Every pivot in our wooden digger kit is a plain steel shaft, 2 mm in diameter and 40 mm long with chamfered ends. One of these goes on each end to stop it sliding out. There are no grooves, and we don't want to pay for any.

Counting from the outer plywood plate's face, at least 6.3 mm of shaft stands free. The hole in that plate is 2.3 mm. The shaft turns slowly, with only light side forces from play and handling. Children press the piece on with a simple sleeve and must be able to pull it off again, so nothing hard or sharp. We use 200,000 a year, and there is money for one small mould.

Without a groove, grip has to come from stretch, so the ring is a soft plastic, TPU. Its bore is 1.75 mm, which the 2 mm shaft opens by 14 %. How hard it then holds is to be tested. At 200,000 a year, this piece earns the mould.

The outside is 5.5 mm, so the ring reaches 1.6 mm beyond the edge of the plate's hole all round and is big enough for small fingers. The length of 3.5 mm gives the bore something to grip and leaves over 2.5 mm of shaft showing, which the sleeve can bottom on.

Both ends of the bore have 0.4 mm chamfers. They open it to 2.55 mm, wider than the shaft, so it starts easily from either side. The mould parts at the flat face that meets the plate. From there the outside tapers by 1° for release, and the outer edge is rounded by 0.4 mm.

CAD program (FreeCAD, mm):

```python
"""Ring."""

from math import cos, radians, sin, tan

import FreeCAD as App
import Part
from FreeCAD import Vector

RING_D = 5.5
RING_L = 3.5
RING_BORE = 1.75
RING_CHAMFER = 0.4
RING_DRAFT = 1


bore, top = RING_BORE / 2, RING_D / 2 - RING_L * tan(radians(RING_DRAFT))

# The rounded top corner is tangent to the top and to the drafted side
center = Vector(
    top - RING_CHAMFER * tan(radians((90 - RING_DRAFT) / 2)), 0, RING_L - RING_CHAMFER
)
side_end, middle, top_end = [
    center + Vector(cos(radians(a)), 0, sin(radians(a))) * RING_CHAMFER
    for a in (RING_DRAFT, (90 + RING_DRAFT) / 2, 90)
]

outline = Part.makePolygon([
    top_end,
    Vector(bore + RING_CHAMFER, 0, RING_L),
    Vector(bore, 0, RING_L - RING_CHAMFER),
    Vector(bore, 0, RING_CHAMFER),
    Vector(bore + RING_CHAMFER, 0, 0),
    Vector(RING_D / 2, 0, 0),
    side_end,
])
corner = Part.Arc(side_end, middle, top_end).toShape()
profile = Part.Face(Part.Wire(outline.Edges + [corner]))
ring = profile.revolve(Vector(0, 0, 0), Vector(0, 0, 1), 360)

result = ring
Part.show(result)
```
